This piece is the palm of a toy scorpion's pincer. It joins the forearm to two jaws, which a pupil turns by hand.

Take the jaw pivot nearer the outside as datum. The second pivot is 10.0 mm from it, square to the forearm. The forearm is held by two 5.9 mm pins, 20 and 40 mm back from the datum, parallel to the pivots. Each pin has a collar 7.0 mm across and 1.6 mm thick, which lies half in the forearm and half in the palm. Its barbs open 0.3 mm beyond the wall of a 6.0 mm hole, from about 8.7 mm in, and need room there. The jaw pivots are 5.9 mm round where they pass the palm, and sprung pads on them press on its bore. Gear and jaw lie on either side, at 10.0 mm centres, so the palm may fill at most 10 mm between them.

The load is only the pincer's few grams and the friction of setting it. Pupils also use the piece as a corner in other models on a 10 mm grid, with pins from the sides. Two per robot, 40,000 a year.

The forearm pins and the jaw pivots lie on two lines that meet at right angles, so an L with five holes by three, the corner counted in both, covers them and leaves spare places for other builds. It is 9.8 mm thick, which leaves 0.1 mm of its room free on each side.

All seven upright holes are 6.0 mm, with a 7.2 × 0.8 mm recess at each face. The bore has a straight waist, 5.6 mm long, in its middle. Six more holes cross the arms from the sides, and the corner gets a window in line with the long arm.

ABS, injection moulded, is stiff enough for so light a load. The arms stand square, so the side holes can be formed by slides. Pockets 2 mm deep between the holes avoid thick lumps, and the outer corner is rounded to 2.5 mm for small hands.

The part in CadQuery (millimetres):

```python
"""L beam."""

import math
import cadquery as cq

PITCH = 10
BEAM = 9.8
HALF = BEAM / 2
HOLE = 6
RECESS_D, RECESS, WAIST, LEAD_IN = 7.2, 0.8, 5.6, 0.3
SLEEVE = BEAM - RECESS - LEAD_IN  # a pin's barbs leave the bore at this depth
END_HOLE = (4.6, 5, 1.2)  # height, width and corner radius of the window in a straight beam's end, or at the L's corner
RING_D, POCKET_L, POCKET_W, POCKET = 8.8, 4, 7.6, 2
CORNER_R = 2.5
L_ARMS = ((0, 5), (90, 3))  # direction and holes of each arm, the corner counted in both


def taper(height, angle):
    return abs(height) * math.tan(math.radians(angle))


def pin_hole(waist=WAIST):
    """The room of a hole through a beam's pocketed faces, along Z: a recess and a lead-in at each mouth, and a straight waist."""
    upper = [
        (HOLE / 2, waist / 2),
        (HOLE / 2 + 0.03, SLEEVE - HALF),
        (HOLE / 2 + LEAD_IN, HALF - RECESS),
        (RECESS_D / 2 - 0.03, HALF - RECESS),
        (RECESS_D / 2, HALF),
        (0, HALF),
    ]
    lower = [(r, -z) for r, z in reversed(upper)]
    return (
        cq.Workplane("XZ")
        .polyline(upper + lower)
        .close()
        .revolve(360, (0, 0), (0, 1))
        .rotate((0, 0, 0), (0, 0, 1), 45)
    )


def cross_hole():
    """The room of a hole through a beam's plain sides, along Y."""
    right = [
        (HALF - RECESS - LEAD_IN, HOLE / 2),
        (HALF - RECESS, HOLE / 2 + LEAD_IN),
        (HALF - RECESS, RECESS_D / 2),
        (HALF, RECESS_D / 2),
        (HALF, 0),
    ]
    left = [(-y, r) for y, r in reversed(right)]
    return cq.Workplane("YZ").polyline(right + left).close().revolve(360, (0, 0), (1, 0))


def pocket_sketch(inset=0.0):
    """The waisted pocket between two holes."""
    return (
        cq.Sketch()
        .rect(POCKET_L - 2 * inset, POCKET_W - 2 * inset)
        .push([(-PITCH / 2, 0), (PITCH / 2, 0)])
        .circle(RING_D / 2 + inset, mode="s")
        .reset()
    )


def pocket_cores(depth=POCKET):
    """The rooms of the pockets in both faces, between two holes."""
    floor = pocket_sketch(taper(depth, 1)).moved(cq.Location(cq.Vector(0, 0, depth)))
    core = cq.Workplane("XY", origin=(0, 0, -HALF)).placeSketch(pocket_sketch(), floor).loft()
    return core.union(core.mirror("XY"))


def end_window(depth):
    """The room of the window at the L beam's corner."""
    height, width, radius = END_HOLE
    return cq.Workplane("ZY").rect(height, width).extrude(depth).edges("|X").fillet(radius)


def beam_body():
    long, short = [(holes - 1) * PITCH for _, holes in L_ARMS]
    return (
        cq.Workplane("XY")
        .moveTo(-HALF, -HALF)
        .lineTo(long, -HALF)
        .threePointArc((long + HALF, 0), (long, HALF))
        .lineTo(HALF, HALF)
        .lineTo(HALF, short)
        .threePointArc((0, short + HALF), (-HALF, short))
        .close()
        .extrude(HALF, both=True)
        .edges(cq.selectors.NearestToPointSelector((-HALF, -HALF, 0)))
        .fillet(CORNER_R)
    )


places = [
    cq.Location(cq.Vector(0, 0, 0), cq.Vector(0, 0, 1), angle) * cq.Location(cq.Vector(k * PITCH, 0, 0))
    for angle, count in L_ARMS
    for k in range(1, count)
]
hole, pockets, cross = pin_hole(), pocket_cores(), cross_hole()

beam = beam_body().cut(hole)
for at in places:
    beam = beam.cut(hole.val().moved(at))
    beam = beam.cut(pockets.val().moved(at * cq.Location(cq.Vector(-PITCH / 2, 0, 0))))
for at in places:
    beam = beam.cut(cross.val().moved(at))
beam = beam.cut(end_window(BEAM))

result = beam
```
